Two arms a year are needed to carry the side motors of a small six-rotor aircraft. Measured from the root end, the arm rests on a wedge up to 45 mm. A steel M3 screw clamps it at 5 mm, through a 6 mm sleeve that rises from the wedge to 8.9 mm above the arm's underside. At 40 mm a plastic M3 screw comes up from below and must find its thread in the arm; its end stands 7.4 mm above the arm's top. The motor, 28 mm across, stands on top with its axis at 129.5 mm; it offers M3 threads 19 mm apart along the arm, and under its foot a 6 mm shaft clip projects 0.8 mm and the shaft's end 2.2 mm. It lifts with 3 N.

A light, stiff beam with flat faces for both motor and wedge is wanted, so I saw it from 10 x 10 x 1 mm aluminium tube, 143 mm long. At the outer screw the moment is 3 x 89.5 = 269 N mm, about 5 MPa at the drilled section.

A 1 mm wall holds only two turns of M3 thread. The bottom wall's hole at 40 mm is therefore 5 mm, countersunk to 6 mm from below, for a blind rivet nut that sits flush on the wedge. The screw's end leaves through a 3.2 mm hole in the top wall.

The motor screws go in from inside the tube. Their 3.2 mm holes in the top wall have 6.2 mm access holes below them, which pass the heads and a driver. A third 6.2 mm hole at the root lets the sleeve in. Between the motor screws a 7 mm hole in the top wall clears the shaft clip. The last access hole leaves 0.9 mm to the tube's end.

CAD program (OpenSCAD, mm):

```openscad
// Middle arm.

$fn = 96;
eps = 0.01;

M3_CLEAR = 3.2;
TUBE = 10;
TUBE_WALL = 1;
ROOT_SCREW = 5;
OUTER_SCREW = 40;
MOTOR_FROM_TIP = 13.5;
ACCESS_D = 6.2;
RELIEF_D = 7;  // clears the motor's E-clip
RIVET_NUT_D = 5;
RIVET_NUT_HEAD = 6;

length = 143;
screws = [ROOT_SCREW, OUTER_SCREW];  // steel at the root, the others nylon
MOUNT_LONG = 19;

motor = length - MOTOR_FROM_TIP;
motor_screws = [for (way = [-1, 1]) motor + way * MOUNT_LONG / 2];

module tube() {
    difference() {
        translate([0, -TUBE / 2, 0])
            cube([length, TUBE, TUBE]);
        translate([-eps, -TUBE / 2 + TUBE_WALL, TUBE_WALL])
            cube([length + 2 * eps, TUBE - 2 * TUBE_WALL, TUBE - 2 * TUBE_WALL]);
    }
}

module bottom_hole(s, d) {
    translate([s, 0, -eps])
        cylinder(h = TUBE / 2 + eps, d = d);
}

module top_hole(s, d) {
    translate([s, 0, TUBE / 2])
        cylinder(h = TUBE / 2 + eps, d = d);
}

module rivet_nut_hole(s) {
    sink = (RIVET_NUT_HEAD - RIVET_NUT_D) / 2;
    bottom_hole(s, RIVET_NUT_D);
    translate([s, 0, -eps])
        cylinder(h = sink + eps, r1 = RIVET_NUT_HEAD / 2 + eps, r2 = RIVET_NUT_D / 2);
}

difference() {
    tube();

    for (s = concat(screws, motor_screws))
        top_hole(s, M3_CLEAR);

    // the crush sleeve and the motor screws go in through the bottom wall, the motor's E-clip through the top one
    for (s = concat([ROOT_SCREW], motor_screws))
        bottom_hole(s, ACCESS_D);
    top_hole(motor, RELIEF_D);

    rivet_nut_hole(OUTER_SCREW);
}
```
